- Hides and shields the ring of screws where an arm tube enters a robot joint, and must come aside by hand for service.
- Datum: the mouth of the joint's round port, which is 102 mm outside and stands 15 mm proud of the joint's barrel, with a 3 mm fillet at its root.
- Eight countersunk M5 screws sit round the port, 7 mm back from the mouth, each in a countersink 12 mm across.
- The tube leaves the mouth at 86 mm diameter and is bare for some 280 mm.
- No outside load. Sun, dust, splashes, people's hands.
- 120 a year.

It must grip without a fastener, so it is an endless EPDM ring, moulded 2% smaller than the port: 100 mm bore on 102. EPDM stands sun and water.

The countersinks reach from 1 to 13 mm behind the mouth. A 14 mm skirt covers them, and a 1 mm chamfer inside its edge eases it over the port and toward the fillet.

In front of the mouth the bore drops to 86.2 mm, a free fit on the tube. Pushed off the port, the collar slides along the tube and leaves the screws open, and it cannot get lost. The outside is 110 mm, then slopes down to a 1.5 mm lip, 12 mm out, so nothing catches on a step.

The bore changes size exactly at the mouth's plane. The mould parts there, and each half has a plain core.

The model, in CadQuery:

```python
"""Large collar."""

import cadquery as cq

UPPER_TUBE = (86, 72)
port_d = 102
band = 14
BAND_SIZE = 0.98  # of the port that it grips
tube_d = UPPER_TUBE[0]
outside = 110
reach = 12

inside, lip = round(BAND_SIZE * port_d / 2, 1), tube_d / 2 + 0.1
cover = (
    cq.Workplane("XZ")
    .polyline([
        (inside, -band), (outside / 2, -band), (outside / 2, reach / 3),
        (lip + 1.5, reach), (lip, reach), (lip, 0), (inside, 0),
    ])
    .close()
    .revolve(360, (0, 0), (0, 1))
)
cover = cover.edges("%CIRCLE").filter(lambda e: abs(e.Center().z - reach / 3) < 0.1).fillet(5)
cover = cover.faces("<Z").edges(cq.selectors.RadiusNthSelector(-1)).fillet(0.6)
cover = cover.faces("<Z").edges(cq.selectors.RadiusNthSelector(0)).chamfer(1)

result = cover
```
